- It shuts and meters the water that drips onto carbide in a lamp, and must keep the drip hole free of lime.
- Datum: the lower face of the valve seat, where drops leave.
- The drip hole is 2.5 mm, reamed. It opens upwards into a 60° cone, 3.8 mm wide at its top, 11 mm above the datum.
- The way up is a 6 mm bore, 5 mm at its narrowest.
- The stem's underside is 159.6 mm above the datum when shut. It has a 3 mm socket, 9 mm deep.
- The stem lifts 3.2 mm in 2.5 turns.
- Flow wanted: about 0.75 mL/min near half a turn at 7 mbar, and several times that wide open to start.
- Closing thrust: up to 470 N.
- Yearly need: 200.

A hole small enough to meter this flow would be about 0.15 mm wide and soon blocked. So the needle fills a larger hole with a 2.44 mm pin and lets water past in a V-notch. The notch has a 60° angle and deepens from 0.1 mm to 0.55 mm towards the tip, so each turn passes more. I estimate 0.8 mL/min at half a turn and 5 wide open, to be tested.

The pin stands 0.5 mm out of the hole when shut, so closing pushes lime out. It is 10.3 mm long and stays in the hole at full lift.

Above it a 60° cone makes the seal. The 4 mm shaft passes the 5 mm neck and carries 470 N at 37 MPa. Free over 149 mm between seat and stem, it would buckle at about 1.1 kN, taken as pinned at both ends.

It is bright 303 stainless rod, turned only at its ends, with pin and cone cut in one pass. An 8 mm knurled end is pressed into the stem up to a shoulder.

CAD program (CadQuery, mm):

```python
"""Needle. Its cone shuts the seat. The pin below clears the drip hole of lime; its notch meters the water, deeper with each turn.

The origin is the pin's tip, 0.5 mm below the datum when shut, with z up. drip_z (the datum) and lid_top are heights over the lamp's underside.
"""

from math import radians, tan
import cadquery as cq

edge = 0.3  # broken edge
knurl_press = 0.06  # a knurled end is this much larger than its hole
lid_top = 210.8
boss_h = 5.7
seat_angle = 60
gland_screw = 10.7
gland_nose = 4
stem_pitch = 1.27
stem_turns = 2.5
piston_l = 7
needle_d = 4
needle_bore = 3
needle_grip = 8
pin_d, pin_out = 2.44, 0.5
notch_angle, notch_from, notch_shut, notch_open = 60, 0.2, 0.1, 0.55  # from a full tank, 0.8 mL a minute at half a turn and 5 wide open
drip_z = 32
seat_head = 5
seat_spigot = 6
seat_mouth = 3.8
boss_z = lid_top + boss_h  # its top
ledge_depth = gland_screw + gland_nose  # where the gland's nose bears in the boss
seat_slope = tan(radians(seat_angle / 2))
lift = stem_turns * stem_pitch
stem_z = boss_z - ledge_depth - lift - piston_l  # shut
needle_z = drip_z - pin_out
needle_l = stem_z - needle_z
pin_l = pin_out + seat_head + seat_spigot - (seat_mouth - pin_d) / 2 / seat_slope
point_l = pin_l + (needle_d - pin_d) / 2 / seat_slope


def notch():
    """(height on the pin, depth) along the metering notch, from the tip up."""
    return [(0, notch_open), (pin_l - lift, notch_open), (pin_l - notch_from, notch_shut)]


def notch_section(z, depth):
    """The notch's triangular outline at height z."""
    x = pin_d / 2 - depth
    half_w = pin_d * tan(radians(notch_angle / 2))
    points = [(x, 0, z), (x + pin_d, -half_w, z), (x + pin_d, half_w, z)]
    return cq.Wire.makePolygon([cq.Vector(*p) for p in points], close=True)


needle = (
    cq.Workplane("XZ")
    .polyline([(0, 0), (pin_d / 2, 0), (pin_d / 2, pin_l), (needle_d / 2, point_l), (needle_d / 2, needle_l), (0, needle_l)])
    .close()
    .revolve(360, (0, 0, 0), (0, 1, 0))
)
grip = (
    cq.Workplane("XY", origin=(0, 0, needle_l))
    .circle((needle_bore + knurl_press) / 2)
    .extrude(needle_grip)
    .faces(">Z")
    .edges()
    .chamfer(edge)
)
notch_cutter = cq.Solid.makeLoft([notch_section(z, depth) for z, depth in notch()], True)

result = needle.union(grip).cut(cq.Workplane(obj=notch_cutter))
```
